This black cover closes the front half of a delivery robot's base, under the white shell. It takes kicks and carries the bumper. Datum: the robot's centre on the floor, x forward, in mm.

- Brackets inside: M4 nuts at 0 and ±47 degrees, 100 high, faces at radius 223.
- White shell outside: inner radius 231 at a height of 130, curving in to 226 at its lower edge, 78 high. Its hooks, at ±25 and ±70 degrees, drop over the skirt's top edge at 151 and leave 4 for the wall.
- Charging pad: 114 wide, from 119.5 to 165.5 high, passes through the front.
- Bumper: stuck-on strip, 22 high, centred 44 up, running back to both ends of the skirt. Its cushioned middle, 240 long, needs an upright face; its flat ends don't. Its lead enters at y = 27.
- Casters sweep a 58 radius about (140, ±62), and the suspension swings them up to 5 further forward.
- The lower edge stays 25 or more off the floor.
- 600 a year.

A half ring 456 mm wide with an even wall suits thermoforming, which needs only a one-sided tool at 600 a year. ABS 3 mm thick takes kicks and leaves play in the hooks. The piece ends at the robot's middle, so it opens toward the back and comes off the tool forwards.

Its upper part follows the white shell at a gap of 3 mm. Carried on down, that inward curve would bring the inside to radius 204 at the lower edge, 30 mm up, but the casters, swung forward, sweep out to 216. So below about 88 mm the middle of the front runs straight down, as a cylinder of 196.5 mm radius centred 28 mm ahead. It clears the casters by 3 mm when they are swung fully forward, and gives the bumper's middle its upright face.

A notch 120 mm wide and 36 mm deep in the top edge leaves 3 mm on each side of the charging pad. Three screw holes and a 10 mm hole for the bumper's lead are drilled afterwards.

The model, in CadQuery:

```python
"""Front skirt."""

from math import asin, cos, degrees
import cadquery as cq

SHELL_R = 235
TUCK_Z, TUCK_R = 130, 260
WALL = 3
SKIRT_INSET = 7
SEAM = 1
GROUND_GAP = 30
SKIRT_SCREW_Z = 100
SKIRT_FEET, SKIRT_TOP, SKIRT_NOTCH = (-47, 0, 47), 151, (120, 36)
CHIN_X, CHIN_R = 28, 196.5  # the skirt runs straight down in front, round the casters and behind the bumper
BUMPER_Z = 44
BUMPER_LEAD = 8
BUMPER_HOLE = 10
CLEAR = {3: 3.4, 4: 4.5, 5: 5.5, 6: 6.6}


def around(azimuth, radius=0, z=0):
    """A place on a circle about the body's axis, its x pointing outward."""
    return cq.Location((0, 0, 0), (0, 0, 1), azimuth) * cq.Location((radius, 0, z))


def skin(z, inset=0):
    """Radius of the skin at a height up to TUCK_Z, and the degrees by which its normal points up."""
    lean = asin((z - TUCK_Z) / (TUCK_R - inset))
    return SHELL_R - TUCK_R + (TUCK_R - inset) * cos(lean), degrees(lean)


def on_skin(azimuth, z, inset=0):
    """A place on the skin, its z along the outward normal."""
    radius, lean = skin(z, inset)
    return around(azimuth, radius, z) * cq.Location((0, 0, 0), (0, 1, 0), 90 - lean)


def hull(inset, low, high):
    """All that lies inside the skin, between two heights."""
    middle = (low + TUCK_Z) / 2
    return (
        cq.Workplane("XZ")
        .moveTo(0, low)
        .lineTo(-skin(low, inset)[0], low)
        .threePointArc((-skin(middle, inset)[0], middle), (inset - SHELL_R, TUCK_Z))
        .lineTo(inset - SHELL_R, high)
        .lineTo(0, high)
        .close()
        .revolve(360, (0, 0), (0, 1))
    )


BUMPER_PORT = (
    cq.Location((CHIN_X, 0, 0))
    * around(BUMPER_LEAD, CHIN_R, BUMPER_Z)
    * cq.Location((0, 0, 0), (0, 1, 0), 90)
)


def skirt_holes():
    return [(on_skin(azimuth, SKIRT_SCREW_Z, SKIRT_INSET), CLEAR[4]) for azimuth in SKIRT_FEET] + [(BUMPER_PORT, BUMPER_HOLE)]


def skirt_body(inset, low=0, high=SKIRT_TOP + 50):
    chin = (
        cq.Workplane(cq.Plane(origin=(CHIN_X, 0, low), xDir=(-1, 0, 0), normal=(0, 0, 1)))
        .circle(CHIN_R - inset)
        .extrude(TUCK_Z - low)
    )
    return hull(SKIRT_INSET + inset, low, high).union(chin)


skirt = skirt_body(0, GROUND_GAP, SKIRT_TOP).cut(skirt_body(WALL))
front = (
    cq.Workplane("YZ", origin=(SEAM / 2, 0, 0))
    .rect(2 * SHELL_R, 2 * SHELL_R)
    .extrude(SHELL_R)
)
skirt = skirt.intersect(front)

notch = (  # room for the contact pad
    cq.Workplane("YZ", origin=(0, 0, SKIRT_TOP))
    .rect(SKIRT_NOTCH[0], 2 * SKIRT_NOTCH[1])
    .extrude(SHELL_R)
    .edges("|X")
    .fillet(8)
)
skirt = skirt.cut(notch)

for place, d in skirt_holes():
    skirt = skirt.cut(cq.Workplane(cq.Plane(place)).cylinder(20, d / 2))

result = skirt
```
